A transformer coil is lowered over its core leg with play all round. Something must then fill the play on two opposite sides and keep the coil centred and quiet for life.

Distances are from the leg's axis. On these sides the leg has a flat face 76 mm wide, 110 mm out. Four glass-tape bands cross it, each 40 mm wide and 2 mm thick, 260 mm apart, so the bearing surface is at 112 mm. The coil's tube has a bore of 121 mm radius and is 850 mm long.

The piece goes in from above, after the coil, and has to pass the edges of the bands on its way down. It is varnished in place. It sits between the core and a live winding, in a 220 °C insulation system, and must not conduct. Two per leg on three legs makes 600 a year.

The space is the same from top to bottom, so this is a parallel strip and not a taper. Pultruded glass-fibre strip insulates, is stiff enough to be driven 850 mm down the tube, and only needs sawing.

The strip is 8 mm thick and 31 mm wide. Resting on the bands at 112 mm, its outer face is at 120 mm, and its two long edges are at √(120² + 15.5²) = 121 mm, just on the bore. It therefore bears on two lines and can't rock. A wider strip of this thickness would not enter.

It runs the full 850 mm, so it bears on all four bands and supports the tube from end to end.

The leading end is bevelled over 14 mm, on the side toward the core. The bevel lets it ride up over each band's 2 mm edge instead of catching and tearing the tape.

CAD program (OpenSCAD, mm):

```openscad
// Leg wedge, drawn upside down: the bevelled end, at the top here, goes in first.
// The face at x = 0 lies toward the tube, 120 from the leg's axis; the face at x = 8 lies on the bands.

$fn = 96;

WEDGE_W = 31;
LEG_WEDGE_T = 8;
WEDGE_LEAD_IN = 60;
COIL_H = 850;

thickness = LEG_WEDGE_T;
length = COIL_H;

bevel = thickness * tan(WEDGE_LEAD_IN);

rotate([90, 0, 0])
    linear_extrude(height = WEDGE_W, center = true)
        polygon([[0, 0], [thickness, 0], [thickness, length - bevel], [0, length]]);
```
